The first sliding section of a crane's telescopic boom is a six-sided tube, 2450 mm long. Its sides are two upright webs, 8 mm thick, 262 high and 285 apart inside. This part closes the tube above and, turned over, below. Its two flanks must slope at 35° to the level, because the sliding pads inside and outside bear square on them; between the sections on either side there is 21 mm, measured square to a flank, and the pads and their play take 5.5 of it on each face. One pad is pegged to each piece with a 20 mm peg, square to the flank: inside the upper one, 30 mm beside the crest on the plate's inner face and 2315 mm from the tail; outside the lower one, 27 mm beside the crest on the plate's outer face and 45 mm from the tail. The load bends the section with 207 kNm, so crest and foot are stressed most. Eight pieces are needed a year.

The crest is where bending pulls hardest, so that is the last place where I want a weld. One plate folded along its length gives both flanks and an unbroken crest; the welds move down to the webs, nearer mid-height.

The 21 mm between neighbours, less 5.5 on each face, leaves 10 mm of plate. Two such ridges with the 8 mm webs make a tube with a section modulus of about 1.15 million mm³, so 207 kNm gives 180 MPa, which S355 carries.

The blank is cut by laser and folded to 35° on each side with a 20 mm inner radius. Its edges meet the webs at their inner corners only, which leaves an open groove for the weld. Both peg holes are reamed. Top and bottom are the same piece, so on each one hole is left without a peg, and underneath it lets water out.

The part in CadQuery (millimetres):

```python
"""Extension 1 ridge."""

import math
import cadquery as cq

PAD_T = 5
PAD_PLAY = 0.5
PEG_D = 20
POCKET_END = 15
HEX_HALF, HEX_APEX, HEX_ROOF, HEX_BEND = 166, 262, 35, 20
HEX_RIDGES, HEX_WEBS = (10, 10, 8, 8, 6, 5, 4), (10, 8, 6, 5, 5, 4, 4)
STAGE_L = 2450
PAD_L = 150
PEG_X = 30
PEG_Z = 45
POCKET_L = PAD_L + 2 * POCKET_END


def tan(degrees):
    return math.tan(math.radians(degrees))


def cos(degrees):
    return math.cos(math.radians(degrees))


def polar(radius, degrees):
    return radius * cos(degrees), radius * cos(degrees - 90)


def hexagon(k, grow=0, inside=False):
    """Half width, shoulder height and apex height of the outside or the inside of boom section k."""
    gaps, walls = k * (PAD_T + PAD_PLAY) - grow, k + inside
    half, apex = HEX_HALF - gaps - sum(HEX_WEBS[:walls]), HEX_APEX - (gaps + sum(HEX_RIDGES[:walls])) / cos(HEX_ROOF)
    return half, apex - half * tan(HEX_ROOF), apex


ROOF_NORMAL = tan(HEX_ROOF), 1, 0


def peg_hole(apex, z):
    """A peg's cutter, square to the roof, for pads with their outer apex at this height."""
    place = cq.Plane(origin=(PEG_X, apex - PEG_X * tan(HEX_ROOF), z + PEG_Z), xDir=(0, 0, 1), normal=ROOF_NORMAL)
    return cq.Workplane(place).circle(PEG_D / 2).extrude(2 * wall, both=True)


k = 1

wall = HEX_RIDGES[k]
half, shoulder, apex = hexagon(k, inside=True)
dx, dy = polar(wall, 90 - HEX_ROOF)
x, y = half + dx, shoulder + dy

# both bends share one centre
bend_y = apex - HEX_BEND / cos(HEX_ROOF)
inner_x, inner_y = polar(HEX_BEND, 90 - HEX_ROOF)
outer_x, outer_y = polar(HEX_BEND + wall, 90 - HEX_ROOF)

result = (
    cq.Workplane("XY")
    .moveTo(x, y)
    .lineTo(outer_x, bend_y + outer_y)
    .threePointArc((0, bend_y + HEX_BEND + wall), (-outer_x, bend_y + outer_y))
    .lineTo(-x, y)
    .lineTo(-half, shoulder)
    .lineTo(-inner_x, bend_y + inner_y)
    .threePointArc((0, bend_y + HEX_BEND), (inner_x, bend_y + inner_y))
    .lineTo(half, shoulder)
    .close()
    .extrude(STAGE_L)
    # pads lie outside the ridge at the tail and inside it at the mouth
    .cut(peg_hole(hexagon(k, PAD_T)[2], 0))
    .cut(peg_hole(apex, STAGE_L - POCKET_L))
)
```
